Between the two sheets of an incubator's door, 54 mm apart, this part keeps the heat in, carries the window and holds the sheets flat, although foam tapes round the glass, squeezed from 10 to 7 mm, push them apart. The space inside the rim is 565 × 721 mm, but screws, nuts and hinge plates reach up to 6.5 mm in from it all round; the window is a square-cornered sealed glass unit of 430 × 510 × 40 mm and 4.7 kg, centred in the door, and it must not be pinched. The inner sheet reaches 80 °C in a room at about 20 °C, and 400 doors are made a year.

One frame of rigid PIR foam, good for 120 °C, insulates, supports and ties the sheets together. It is routed from board, which needs no mould.

It is 54 mm thick and bonded to both sheets, so they can't bow away from the tapes. Outside it measures 545 × 700 mm, which keeps it at least 3.5 mm clear of the screw ends.

The opening is 446 × 513 mm. The glass stands on its lower edge, where 46 N on 430 × 40 mm is only 0.003 MPa, and has 3 mm free above. At each side there are 8 mm: the router leaves 7 mm radii in the corners, and the glass's square corners must stay out of them.

The frame that remains is 49.5 mm wide at the sides and over 90 mm at top and bottom. Its 0.153 m² lose 0.153 × 0.025 / 0.054 = 0.07 W/K, or about 4 W with the chamber at 80 °C.

The model, in FreeCAD:

```python
"""Door core. The insulation. It is bonded to pan and skin and keeps them flat against the tapes; the glass stands on its sill."""

import FreeCAD as App
import Part
from FreeCAD import Vector

T = 1.5
STAINLESS = 1
DOOR_IN = 629
DOOR_FACE = 685.5
DOOR_ROOM = DOOR_FACE - DOOR_IN - T - STAINLESS
GLAZING = (430, 510, 40)
CORE, CORE_ROOM = (545, 700, DOOR_ROOM), (8, 3)  # room beside and above the glass


def slab(length, width, t, r=1):
    box = Part.makeBox(length, width, t, Vector(-length / 2, -width / 2, 0))
    return box.makeFillet(r, [e for e in box.Edges if e.BoundBox.ZLength > t / 2])


part = slab(*CORE, 5)
opening = slab(GLAZING[0] + 2 * CORE_ROOM[0], GLAZING[1] + CORE_ROOM[1], CORE[2], 7)
part = part.cut(opening.translated(Vector(0, CORE_ROOM[1] / 2, 0)))

result = part
Part.show(result)
```
